This part closes the left end of a slotted air cylinder and takes both air lines (G 1/8): one for the near chamber, one for the far.

Coordinates are (across from the slot, up from the mounting face), in mm. The barrel offers:
- an oblong bore 31.7 x 17.6, centred at (0, 20)
- M5 threads at (-11.5, 33), (11.5, 33) and (4, 5.5)
- 4 mm dowel holes at (-14.5, 8.5) and (36.3, 4.2)
- a 5 mm passage to the far chamber at (22, 20)
- a switch groove at (-17.2, 31), whose cable leaves past this cover.

An 8 mm cushion tube plugs in on the bore's axis; its bypass needs an adjusting needle. Two sealing bands end here and are clamped: 11.2 wide at height 28.8, and 13 wide at 37.85. An M12 x 1 shock absorber sits at (26, 55.5). Underneath go two M5 screws with 9 mm centring rings, 20 apart. A foot is held to the end face by two M5 screws at (-9.5, 17.3) and (9.5, 17.3). A soft bumper lies on the inner end, with two 2.4 mm pegs at (-10, 20) and (10, 20). A third G 1/8 port, at the rear, also feeds the near chamber; whichever of that chamber's two ports is unused gets a plug.

Pressure is 8 bar, with cushion peaks near 26 bar. Stay under 72 high. 2,000 a year; no tool over 15,000 euros.

Most features are holes along or across one block, so I extrude the end-on outline in 6063-T6, ear included, and mill each slice. A casting die with side cores would cost more than the tool limit allows.

The body is 28 mm thick. A 6 mm spigot enters the bore with 0.15 mm play and carries an O-ring groove that squeezes a 2 mm cord by a quarter. At 26 bar the end force is about 2.6 x 441 = 1,150 N. The lowest of the three M5 screws takes the largest share, 1,150 x 13 / 27.5 = 540 N.

The upper port meets a 5 mm gallery to the tube seat. The lower one runs through a 4 mm cross hole and a riser to the barrel's passage; a pressed ball closes the riser's mouth. The needle comes in from the top, where a screwdriver reaches it.

A tunnel takes the inner band and an open pocket the outer one. Between tunnel and screw hole only about 1 mm of wall is left, which carries no pressure. The ear reaches 64 mm.

The part in build123d (millimetres):

```python
"""Left cover."""

import math
from typing import NamedTuple
from build123d import *

COVER_T = 28
LEAD_IN = 0.3
DRILL_POINT = 140
M3 = (3, 0.5)
M5 = (5, 0.8)
G_1_8 = (9.728, 0.907)  # ISO 228 G 1/8
NEEDLE_THREAD = (6, 0.5)
ABSORBER_THREAD = (12, 1)  # M12 x 1 shock absorber
REAR_Y = 40.5
BARREL_H = 38
BORE_W, BORE_H, BORE_Z = 31.7, 17.6, 20  # oblong of 491 mm2
BORE_TOP = BORE_Z + BORE_H / 2
SWITCH_D, SWITCH_MOUTH = 4.2, 3  # 4 mm C-slot for drop-in cylinder switches, 2.8 wide, which go in through its mouth
SWITCH_GROOVES = [((-17.2, 31), 135), ((-11, 2.8), -90)]  # centre, way of the mouth
PASSAGE_Y, PASSAGE_Z, PASSAGE_D = 22, BORE_Z, 5  # carries air to the far end
COVER_SCREWS = [(-11.5, 33), (11.5, 33), (4, 5.5)]
DOWELS, DOWEL_D, DOWEL_L = [(-14.5, 8.5), (36.3, 4.2)], 4, 10  # centre and clock each cover
OUTER_T = 0.15
RECESS_Z = BARREL_H - OUTER_T
COVER_FRONT, COVER_H = -22, 44
EAR_Y, EAR_Z, EAR_W, EAR_TOP, EAR_T, EAR_LEDGE = 26, 55.5, 17, 64, 23.5, 47.1
COVER_GROOVE_OUT = 2.3  # the switch groove's mouth runs on through the covers, this much shallower
PORT, LOW_PORT, REAR_PORT = (20, 21.5), (8, 9.3), (9, 10.1)  # u, z
PORT_FACE, PORT_THREAD = (14.5, 0.5), 8.5
REAR_PORT_FACE, REAR_PORT_DEPTH = (PORT_FACE[0], 2.5), 12.5
AIR_HOLE_D, CROSS_HOLE, LINK_END = 4, (8.5, 11.3), (21.5, 18.5)  # u, z of the lower port's cross hole, and where a rear port's link meets the main air way
FOOT_PITCH, FOOT_Z = 19, 17.3
MOUNT_U, MOUNT_Y, MOUNT_PITCH = 18, REAR_Y - 26.5, 20
CENTRING_SEAT = (9, 1.6)  # 9 H8 for centring rings
COVER_SINK = 5.5
SPIGOT_L, SPIGOT_PLAY, SPIGOT_LEAD = 6, 0.15, 0.5
SPIGOT_U = COVER_T + SPIGOT_L
GLAND_W = 2.7
GLAND_DEPTH = 1.5
PASSAGE_GLAND = (9.2, 1.2)
GLAND_U = COVER_T + SPIGOT_L / 2
CLAMP_U, CLAMP_W, CLAMP_R, CLAMP_PLAY = 15, 16, 3, 0.4
CLAMP_SCREW_U, SET_SCREW_U = 23, 18.5
TUNNEL_W, TUNNEL_H = 16, 5  # takes the inner band's end
RISER_U = 7
BALL_D = 5
TUBE_D = 8
TUBE_SEAT = 10
BARB_GROOVE = (9, 2)  # diameter, width
PEG_Y, PEG_D, PEG_L = 10, 2.4, 2  # two pegs keep the bumper's notch over the bleed
NEEDLE_U, NEEDLE_Y, NEEDLE_SEAT_Z, NEEDLE_BORE = 9.5, 2, 24.2, 5
NEEDLE_MOUTH_Z, NEEDLE_MOUTH_D, NEEDLE_MOUTH_ANGLE = 31.6, 5.35, 30  # where the O-ring is led from the thread into its bore
BLEED_Y, BLEED_Z = 4, 25.4
CLIP_BORE = 8
CLIP_GROOVE = (8.4, 0.9)
WASHER_Z, WASHER_T = 41.5, 0.5
CLIP_Z = WASHER_Z + WASHER_T + 0.1
UP, DOWN, BACK, FORTH = (0, 0, 1), (0, 0, -1), (0, 1, 0), (0, -1, 0)
SIDES = (-1, 1)
ON_BASE = (Align.CENTER, Align.CENTER, Align.MIN)
HANGING = (Align.CENTER, Align.CENTER, Align.MAX)


class Holes(NamedTuple):
    """Like holes in one face. All depths are measured from the mouth."""
    name: str
    mouths: list
    way: tuple
    d: float
    depth: float
    thread: tuple = ()  # major diameter, pitch, depth
    seat: tuple = ()  # counterbore: diameter, depth
    flat: bool = False
    reamed: bool = False
    through: bool = False
    chamfered: bool = True  # if tapped or reamed


def drill(*groups):
    """Cuts these holes into the part that is being built."""
    for h in groups:
        mouth, start = h.thread[0] if h.thread else h.d, h.seat[1] if h.seat else 0
        lead, end = LEAD_IN if h.chamfered and (h.thread or h.reamed) else 0, h.depth + (0.5 if h.through else 0)
        steps = [(0, 0), (h.seat[0], 0), h.seat] if h.seat else [(0, 0)]
        steps += [(mouth + 2 * lead, start), (mouth, start + lead)] if lead else [(mouth, start)]
        steps += [(mouth, h.thread[2]), (h.d, h.thread[2]), (h.d, end)] if h.thread and h.thread[2] < h.depth else [(mouth, end)]
        with BuildPart() as tool:
            turned(steps + [(0, end if h.flat or h.through else end + h.d / 2 / tan(DRILL_POINT / 2))])
        with Locations(*[Plane(at, z_dir=h.way) for at in h.mouths]):
            add(tool.part, mode=Mode.SUBTRACT)


def tan(degrees):
    return math.tan(math.radians(degrees))


def outline(corners, radius=0):
    """A polygon; a corner's third number is its own radius."""
    with BuildSketch() as sketch:
        points = [c[:2] for c in corners]
        area = sum(a[0] * b[1] - a[1] * b[0] for a, b in zip(points, points[1:] + points[:1]))
        Polygon(*(points if area > 0 else points[::-1]), align=None)
        for c in corners:
            if r := c[2] if len(c) > 2 else radius:
                fillet(sketch.vertices().sort_by_distance((c[0], c[1], 0))[0], r)
    return sketch.sketch


def oval(x, inset):
    """The bore's outline, smaller by inset all round, across the axis at x."""
    with BuildSketch(Plane.YZ.offset(x)) as sketch:
        with Locations((0, BORE_Z)):
            SlotOverall(BORE_W - 2 * inset, BORE_H - 2 * inset)
    return sketch.sketch


def turned(steps):
    """Revolves a profile of (diameter, z) about z."""
    revolve(Plane.XZ * outline([(d / 2, z) for d, z in steps]), Axis.Z)


def cover_section():
    body = outline([(COVER_FRONT, 0, 1.5), (REAR_Y, 0, 1.5), (REAR_Y, 38, 20), (EAR_Y + EAR_W / 2, EAR_TOP, 6), (EAR_Y - EAR_W / 2, EAR_TOP, 5),
                    (EAR_Y - EAR_W / 2, COVER_H, 3), (-11, COVER_H, 3), (-19, 36.5, 1.5), (COVER_FRONT, 29.5, 3)])
    with BuildSketch() as section:
        add(body)
        with Locations(Location(*SWITCH_GROOVES[0]) * Pos(COVER_GROOVE_OUT, 0)):  # the switch cable passes here
            Circle(SWITCH_MOUTH / 2, mode=Mode.SUBTRACT)
            Rectangle(SWITCH_D, SWITCH_MOUTH, align=(Align.MIN, Align.CENTER), mode=Mode.SUBTRACT)
    return section.sketch


def cover_holes(inward):
    """The holes of a cover by the face they are cut from. inward is +1 for the left cover, -1 for the right."""
    def at(u, y, z):
        return inward * u, y, z

    def port(places, y, way, face, depth, flat):
        return Holes("ports G1/8", [at(u, y, z) for u, z in places], way, 8.8, depth, (*G_1_8, face[1] + PORT_THREAD), face, flat=flat)

    left, into, out = inward > 0, (inward, 0, 0), (-inward, 0, 0)
    roof = RECESS_Z - BORE_TOP - TUNNEL_H
    needle, tap_hole = [at(NEEDLE_U, NEEDLE_Y, COVER_H)], WASHER_Z - NEEDLE_MOUTH_Z
    link_start = Vector(at(REAR_PORT[0], REAR_Y - REAR_PORT_FACE[1] - PORT_THREAD / 2, REAR_PORT[1]))
    link = Vector(at(LINK_END[0], 0, LINK_END[1])) - link_start
    holes = {
        "end": [Holes("cover screws", [at(0, y, z) for y, z in COVER_SCREWS], into, 5.5, COVER_T, seat=(9, COVER_SINK), through=True),
                Holes("foot threads", [at(0, s * FOOT_PITCH / 2, FOOT_Z) for s in SIDES], into, 4.2, 11.5, (*M5, 9)),
                Holes("absorber thread", [at(0, EAR_Y, EAR_Z)], into, 11, EAR_T, (*ABSORBER_THREAD, EAR_T), through=True)],
        # the air ways
        "inner": [Holes("tube seat", [at(SPIGOT_U, 0, BORE_Z)], out, TUBE_D, TUBE_SEAT, flat=True, reamed=True),
                  Holes("main air way", [at(SPIGOT_U, 0, BORE_Z)], out, 6, SPIGOT_U - NEEDLE_U + 1.5),
                  Holes("cushion bleed", [at(SPIGOT_U, BLEED_Y, BLEED_Z)], out, 2, SPIGOT_U - NEEDLE_U - 1),
                  Holes("bumper pegs", [at(SPIGOT_U, s * PEG_Y, BORE_Z) for s in SIDES], out, PEG_D + 0.1, PEG_L + 0.5),
                  Holes("passage", [at(COVER_T, PASSAGE_Y, PASSAGE_Z)], out, PASSAGE_D, COVER_T - (RISER_U if left else PORT[0]) + 2, seat=PASSAGE_GLAND),
                  Holes("dowels", [at(COVER_T, y, z) for y, z in DOWELS], out, DOWEL_D - 0.02, DOWEL_L / 2 + 1.5, reamed=True)],  # H7: 0.012 to 0.032 tight on the m6 dowels
        "top": [Holes("washer seat", needle, DOWN, CLIP_BORE, COVER_H - WASHER_Z, flat=True),
                Holes("needle thread", [at(NEEDLE_U, NEEDLE_Y, WASHER_Z)], DOWN, 5.5, tap_hole, (*NEEDLE_THREAD, tap_hole - 0.8)),
                Holes("needle bore", needle, DOWN, NEEDLE_BORE, COVER_H - NEEDLE_SEAT_Z, flat=True, reamed=True, chamfered=False),
                Holes("needle seat", needle, DOWN, 2.5, COVER_H - BORE_Z + 0.5),
                Holes("outer clamp thread", [at(CLAMP_SCREW_U, 0, RECESS_Z)], DOWN, 2.5, roof, (*M3, roof), through=True),
                Holes("inner clamp thread", [at(SET_SCREW_U, 0, RECESS_Z)], DOWN, 2.5, roof, (*M3, roof), through=True)],
        "front": [port([PORT, LOW_PORT] if left else [PORT], COVER_FRONT, BACK, PORT_FACE, 10.5, flat=True),
                  Holes("gallery", [at(PORT[0], COVER_FRONT, BORE_Z)], BACK, PASSAGE_D, (0 if left else PASSAGE_Y + 3) - COVER_FRONT)],
        "rear": [port([REAR_PORT], REAR_Y, FORTH, REAR_PORT_FACE, REAR_PORT_DEPTH, flat=False)],
        # each rear port feeds the chamber at its own end; the link is drilled through the port, square to the flank of its drill point
        "slanted": [Holes("link", [tuple(link_start)], tuple(link.normalized()), AIR_HOLE_D, link.length)],
        "bottom": [Holes("mounting threads", [at(MOUNT_U, y, 0) for y in (MOUNT_Y, MOUNT_Y - MOUNT_PITCH)], UP, 4.2, 10.5, (*M5, 8), CENTRING_SEAT)],
    }
    if left:  # the lower front port feeds the barrel's passage, which opens into the right cover's gallery
        holes["front"].append(Holes("low cross hole", [at(CROSS_HOLE[0], COVER_FRONT, CROSS_HOLE[1])], BACK, AIR_HOLE_D, PASSAGE_Y - 1 - COVER_FRONT))
        holes["bottom"].append(Holes("riser", [at(RISER_U, PASSAGE_Y, 0)], UP, BALL_D - 0.1, PASSAGE_Z + 1, reamed=True))
    return holes


inward = 1

with BuildPart() as part:
    extrude(Plane.YZ * cover_section(), inward * COVER_T)
    # spigot with its lead-in and O-ring groove
    extrude(oval(inward * COVER_T, SPIGOT_PLAY), inward * SPIGOT_L)
    chamfer(part.faces().sort_by(Axis((0, 0, 0), (inward, 0, 0)))[-1].edges(), SPIGOT_LEAD)
    extrude(oval(inward * GLAND_U, -1) - oval(inward * GLAND_U, GLAND_DEPTH), GLAND_W / 2, both=True, mode=Mode.SUBTRACT)
    # the ear stands back to make room for the absorber's nut
    with BuildSketch(Plane.YZ.offset(inward * EAR_T)):
        with Locations((EAR_Y, EAR_LEDGE)):
            Rectangle(2 * EAR_W, EAR_TOP, align=(Align.CENTER, Align.MIN))
    extrude(amount=inward * COVER_T, mode=Mode.SUBTRACT)
    # tunnel for the inner band, pocket for the outer band
    with BuildSketch(Plane.YZ.offset(inward * CLAMP_U)):
        with Locations((0, BORE_TOP + TUNNEL_H / 2)):
            SlotOverall(TUNNEL_W, TUNNEL_H)
    extrude(amount=inward * COVER_T, mode=Mode.SUBTRACT)
    with BuildSketch(Plane.XY.offset(RECESS_Z)):
        with Locations((inward * COVER_T, 0)):
            RectangleRounded(2 * (COVER_T - CLAMP_U + CLAMP_PLAY), CLAMP_W + 2 * CLAMP_PLAY, CLAMP_R + CLAMP_PLAY)
    extrude(amount=COVER_H, mode=Mode.SUBTRACT)
    for holes in cover_holes(inward).values():
        drill(*holes)
    # groove for the tube's barbs
    with Locations(Plane((inward * (SPIGOT_U - TUBE_SEAT), 0, BORE_Z), z_dir=(inward, 0, 0))):
        Cylinder(BARB_GROOVE[0] / 2, BARB_GROOVE[1], align=ON_BASE, mode=Mode.SUBTRACT)
    # circlip groove, and the lead-in for the needle's O-ring
    with Locations((inward * NEEDLE_U, NEEDLE_Y, CLIP_Z)):
        Cylinder(CLIP_GROOVE[0] / 2, CLIP_GROOVE[1], align=ON_BASE, mode=Mode.SUBTRACT)
    with Locations((inward * NEEDLE_U, NEEDLE_Y, NEEDLE_MOUTH_Z)):
        Cone(NEEDLE_MOUTH_D / 2 - tan(NEEDLE_MOUTH_ANGLE), NEEDLE_MOUTH_D / 2, 1, align=HANGING, mode=Mode.SUBTRACT)

result = part.part
```
